The rear foot of our gas cutting carriage is a steel roller that swivels under the body. This job is the fork that joins roller and stem.

Datum: the swivel axis at the underside of the body's boss, Z up, X toward the trailing side.
- Stem: a 15 mm collar from 0 to −1 mm, then a 6.03 mm spigot down to −8.5 mm. The stem has a 2.5 mm cross hole along Y at −5 mm, which must set it square to the roller.
- Roller: 20 mm diameter, 8 mm wide, both rims chamfered 1 mm, bore 5.1 mm, centre at X 15, Z −16, axis along Y.
- Track surface: Z −26. Keep everything below −1 mm and clear of the track.

With someone leaning on the grip, the roller carries 280 N. Slag and grit are about, and it stands outdoors at times. Make 400 a year.

At 280 N the 15 mm trail puts 4.2 N m into the stem's seat. Spread over the spigot's 7.5 mm, that presses on the bore with about 75 MPa, which free-cutting brass C360 takes. It also doesn't rust. I profile the fork from 18 mm flat bar, then slot it from below, so no casting tool is needed.

The slot is 8.4 mm wide, 0.2 mm clear of the roller on each side, and leaves cheeks of 4.8 mm. Each presses on a 5 mm pin with 140 N, about 6 MPa.

The slot ends at −9 mm to leave a crown for the stem, but the roller's top reaches −6 mm. A throat through the crown, starting 6.3 mm behind the swivel axis, lets it through and leaves 3.3 mm of metal beside the spigot.

The stem is pressed in, and a 2.5 mm cross pin fixes its angle. The lowest edge is at −22 mm, 4 mm above the track.

The model, in build123d:

```python
"""Castor fork."""

from dataclasses import dataclass
from math import radians, tan
from build123d import *

Y = Vector(0, 1, 0)
Z = Vector(0, 0, 1)
DRILL_POINT = 0.3  # height of a 118 degree point, in diameters


@dataclass(frozen=True)
class Drilled:
    """A hole. A pitch taps it, fit reams or bores it, sink is the diameter of its countersink."""

    at: tuple
    along: Vector
    d: float
    depth: float
    through: bool = False
    flat: bool = False
    fit: bool = False
    pitch: float = 0
    beyond: float = 0  # how much deeper the drill goes than the tap or reamer
    sink: float = 0
    cone: float = 90

    @property
    def drill_d(self):
        return self.d - (self.pitch or 0.2 * self.fit)


def reamed(at, along, d, depth, through=False):
    return Drilled(at, along, d, depth, through, fit=True, beyond=0 if through else 1, sink=d + 0.6)


def pinned(at, along, d, depth, through=False):
    """Reamed 0.02 under, so that an m6 dowel is tight."""
    return reamed(at, along, round(d - 0.02, 2), depth, through)


RAIL_THICK = 3
CASTOR_TOP = 29
TRAIL = 15
ROLLER_D = 20
ROLLER_WIDTH = 8
ROLLER_Z = RAIL_THICK + ROLLER_D / 2 - CASTOR_TOP
FORK_OUTLINE = [(-9, -1, 2), (-9, -13, 6), (8, -22, 8), (22, -22, 6), (22, -10, 6), (12, -1, 5)]
FORK_HALF, FORK_GAP, FORK_CROWN, FORK_THROAT = 9, ROLLER_WIDTH + 0.4, -9, 6.3
FORK_STEM_HOLE = [reamed((0, 0, -1), -Z, 6, 8, True)]
FORK_PIN_HOLE = [pinned((TRAIL, -FORK_HALF, ROLLER_Z), Y, 5, 2 * FORK_HALF, True)]
STEM_PIN_Z = -5
FORK_STEM_PIN = [pinned((0, -FORK_HALF, STEM_PIN_Z), Y, 2.5, 2 * FORK_HALF, True)]


def outline(corners):
    """A polygon; a third number rounds that corner."""
    with BuildSketch() as sketch:
        Polygon(*[corner[:2] for corner in corners], align=None)
        for x, y, *radius in corners:
            if radius:
                fillet(sketch.vertices().sort_by_distance((x, y, 0))[0], radius[0])
    return sketch.sketch


def slab(low, high, mode=Mode.ADD):
    """Adds a box between two corners, or takes one away."""
    with Locations(low):
        Box(*(Vector(high) - Vector(low)), align=Align.MIN, mode=mode)


def drill(*groups):
    """Cuts holes with their countersinks and drill points; threads at the major diameter."""
    cutters = []
    for hole in (hole for group in groups for hole in group):
        r, floor = hole.d / 2, hole.depth + hole.beyond
        mouth = [(hole.sink / 2, 0), (r, (hole.sink / 2 - r) / tan(radians(hole.cone / 2)))] if hole.sink else [(r, 0)]
        pilot = [(hole.drill_d / 2, hole.depth), (hole.drill_d / 2, floor)] if hole.beyond else []
        point = 0 if hole.flat or hole.through else DRILL_POINT * hole.drill_d
        section = Plane.XZ * outline([(0, 0), *mouth, (r, hole.depth), *pilot, (0, floor + point)])
        cutters.append(Plane(hole.at, z_dir=hole.along).location * revolve(section, Axis.Z, mode=Mode.PRIVATE))
    add(cutters, mode=Mode.SUBTRACT)


def fork_throat():
    return outline([(FORK_THROAT, -FORK_GAP / 2, 3.1), (32, -FORK_GAP / 2, 3.1), (32, FORK_GAP / 2, 3.1), (FORK_THROAT, FORK_GAP / 2, 3.1)])


with BuildPart() as fork:
    extrude(Plane.XZ * outline(FORK_OUTLINE), FORK_HALF, both=True)
    slab((-20, -FORK_GAP / 2, -30), (30, FORK_GAP / 2, FORK_CROWN), Mode.SUBTRACT)
    extrude(fork_throat(), FORK_CROWN, mode=Mode.SUBTRACT)
    drill(FORK_STEM_HOLE, FORK_PIN_HOLE, FORK_STEM_PIN)

result = fork.part
```
